- Encloses two belt drives behind a robot's forearm and carries the wrist motors.
- Datum: the forearm's rear face and shaft axis. That face is 200 mm across, with a 140 mm bore and eight M8 threads on 164 mm.
- A 75 × 16 mm shaft bearing sits on the axis, kept by a ring with three M5 screws on 96 mm.
- Belt pulleys, 82 mm across and 29 mm wide, run 38 and 74 mm behind the datum. Motor centres: 145 mm out at 15° and 235 mm out at 100°, each adjustable by 1.5 mm.
- A flat plate with three motors of 13 kg each closes the rear.
- A straight driver must reach the shaft pulleys' set screws, at 180° and 225°.
- Belt pull: up to 0.9 kN each. Dusty air.
- 100 a year.

The pulleys lie in an uneven triangle, so a round housing would be mostly air. A tub that follows the belts' outline is easily sand cast, and aluminium A356, heat treated to T6, is strong enough for 40 kg of motors.

The tub is 92 mm deep. The rear pulley ends at 74 + 14.5 = 88.5 mm, which leaves 3.5 mm under the motor plate. Walls of 12 mm take the plate's nine M6 threads directly in the rim.

The floor is 14 mm thick and carries a spigot 139.96 mm across and 8 mm long. Together they give the bearing its full 16 mm seat, with a shoulder behind it. Milling from both sides finishes joint, spigot and bearing seat.

Two M16 × 1.5 plug holes stand in line with the set screws, so that the pulleys can be tightened in place and the dust kept out. Each belt laps its pulley over the set screw, so the screws are tightened before the belts go on, and a belt must be slipped off to tighten one later.

CAD program (CadQuery, mm):

```python
"""Belt housing."""

import math
import cadquery as cq


def polar(r, angle):
    return r * math.cos(math.radians(angle)), r * math.sin(math.radians(angle))


def ring(r, count, first=0):
    return [polar(r, first + 360 * k / count) for k in range(count)]


def radial(r, angle, z):
    """The plane that touches a cylinder about Z from outside."""
    return cq.Plane(origin=(*polar(r, angle), z), xDir=(*polar(1, angle + 90), 0), normal=(*polar(1, angle), 0))


POSE = {"A4": 38}
PITCH = {5: 0.8, 6: 1}
CLEAR = {8: 9}
FIT = 0.04
STOCK = 3
LEAD = 0.8
BEARINGS = {"6009": (45, 75, 16)}
TAPER_M = 16
REAR_PILOT = 140
REAR_SPOTS = ring(82, 8, 22.5)
BELTS = {"A4": (145, 15, -38), "A5": (235, 100, -74)}  # centre distance, direction, plane
RETAINER_SPOTS = ring(48, 3, 60)
TUB = [((0, 0), 104), (polar(*BELTS["A4"][:2]), 78), ((-2, 272), 30), ((-120, 272), 30), ((-116, 205), 45)]  # flat over the A5 motor
TUB_DEEP = 92
TUB_WALL = 13
TUB_FLOOR = 14
LARGE_BEVEL_TEETH = 26
SHAFT_TURN = {"A4": 0, "A5": POSE["A4"] + 180 / LARGE_BEVEL_TEETH}


def tangents(circles, grow=0):
    """The straight runs of a band round circles listed anticlockwise: from, to, and the outward direction. A circle on the band's back has a negative radius."""
    runs = []
    for (a, ra), (b, rb) in zip(circles, circles[1:] + circles[:1]):
        out = math.degrees(math.atan2(b[1] - a[1], b[0] - a[0]) - math.acos((ra - rb) / math.dist(a, b)))
        runs.append((cq.Vector(*a) + cq.Vector(*polar(ra + grow, out)), cq.Vector(*b) + cq.Vector(*polar(rb + grow, out)), out))
    return runs


def band(circles, z, grow=0):
    """A wire at height z of a band round the circles."""
    runs = tangents(circles, grow)
    wire = cq.Workplane("XY", origin=(0, 0, z)).moveTo(runs[-1][1].x, runs[-1][1].y)
    for (centre, r), before, (start, end, out) in zip(circles, runs[-1:] + runs, runs):
        middle = cq.Vector(*centre) + cq.Vector(*polar(r + grow, before[2] + (out - before[2]) % math.copysign(360, r) / 2))
        wire = wire.threePointArc((middle.x, middle.y), (start.x, start.y)).lineTo(end.x, end.y)
    return wire.close()


def lofted(*bands):
    wires = [b.val() for b in bands]
    return cq.Workplane("XY").add(wires).toPending().loft()


def turned(profile):
    """Revolves corners (radius, height) about Z."""
    return cq.Workplane("XZ").polyline(profile).close().revolve(360, (0, 0, 0), (0, 1, 0))


def solid(outside):
    return [(0, outside[0][1]), *outside, (0, outside[-1][1])]


def tap_drill(m):
    return round(m - PITCH[m] + 0.01, 1)


def drilled(at, spots, d, depth):
    """Like holes, drilled into a face from outside."""
    return cq.Workplane(at).pushPoints(spots).circle(d / 2).extrude(-depth)


SPIGOT_L = 8
TUB_PAD = 188
REAR_SPIGOT = REAR_PILOT - FIT

TUB_INSIDE = cq.Plane(origin=(0, 0, -TUB_FLOOR), xDir=(1, 0, 0), normal=(0, 0, -1))
TUB_RIM = cq.Plane(origin=(0, 0, -TUB_DEEP), xDir=(1, 0, 0), normal=(0, 0, -1))
TUB_SPOTS = [polar(TUB[0][1] - 6, a) for a in (195, 240, 285)] + [
    (a + (b - a) * t).toTuple()[:2]
    for (a, b, _), ts in zip(tangents(TUB, -6), ([0.4], [0.3, 0.85], [1], [], [0.05, 0.55]))
    for t in ts
]
TUB_ACCESS = [(radial(TUB[0][1] + out, SHAFT_TURN[axis] + 180, BELTS[axis][2]), TUB_WALL + 2 + out)
              for axis, out in (("A4", 6), ("A5", 0))]


def spigot_cut(d, reach):
    """What is milled away round a spigot that stands on z = 0."""
    return [(d / 2, 0), (reach, 0), (reach, SPIGOT_L + 1), (d / 2 - LEAD - 1, SPIGOT_L + 1), (d / 2, SPIGOT_L - LEAD)]


def belt_housing_casting():
    tub = lofted(band(TUB, -TUB_DEEP - STOCK), band(TUB, -2, -2)).edges(">Z").fillet(7)

    # a flat rib for the plug over the A4 pulley's set screw
    foot, top = (cq.Sketch().rect(20 + g, 28 + g).vertices().fillet(4) for g in (2.6, -0.4))
    rib = (
        cq.Workplane("XY", origin=(TUB_ACCESS[0][0].origin.x + 10.6, 0, -TUB_DEEP - STOCK))
        .placeSketch(foot, top.moved(cq.Location(cq.Vector(0, 0, TUB_DEEP + STOCK - 20))))
        .loft()
    )
    cavity = lofted(band(TUB, -TUB_DEEP - STOCK, 1 - TUB_WALL), band(TUB, -TUB_FLOOR - STOCK, -1 - TUB_WALL))
    pad = turned(solid([(TUB_PAD / 2, -3), (TUB_PAD / 2 - 0.5, STOCK), (REAR_PILOT / 2 + STOCK, STOCK), (REAR_PILOT / 2 + STOCK - 0.5, SPIGOT_L)]))
    bore = turned(solid([(33, -TUB_FLOOR - STOCK), (32, SPIGOT_L)]))
    return tub.union(rib).cut(cavity).union(pad).cut(bore)


tub = (
    belt_housing_casting()
    .cut(cq.Workplane("XY", origin=(0, 0, -TUB_DEEP)).rect(1000, 1000).extrude(-20))
    .cut(turned(spigot_cut(REAR_SPIGOT, 400)))
)

# the machined floor and the bearing seat, which has a lead-in chamfer
_, bearing_d, bearing_w = BEARINGS["6009"]
tub = tub.cut(drilled(TUB_INSIDE, [(0, 0)], 179, -STOCK - 1)).cut(
    turned(solid([
        (bearing_d / 2 + LEAD, -TUB_FLOOR),
        (bearing_d / 2, -TUB_FLOOR + LEAD),
        (bearing_d / 2, -TUB_FLOOR + bearing_w),
    ]))
)

tub = tub.cut(drilled(TUB_INSIDE, REAR_SPOTS, CLEAR[8], TUB_FLOOR))

# tapped holes
for at, spots, m, depth in (
    (TUB_RIM, [(x, -y) for x, y in TUB_SPOTS], 6, 16),
    (TUB_INSIDE, RETAINER_SPOTS, 5, 12),
):
    tub = tub.cut(drilled(at, spots, m, depth)).cut(drilled(at, spots, tap_drill(m), depth + 2 * PITCH[m]))

for at, depth in TUB_ACCESS:
    tub = tub.cut(drilled(at, [(0, 0)], TAPER_M, depth))

result = tub
```
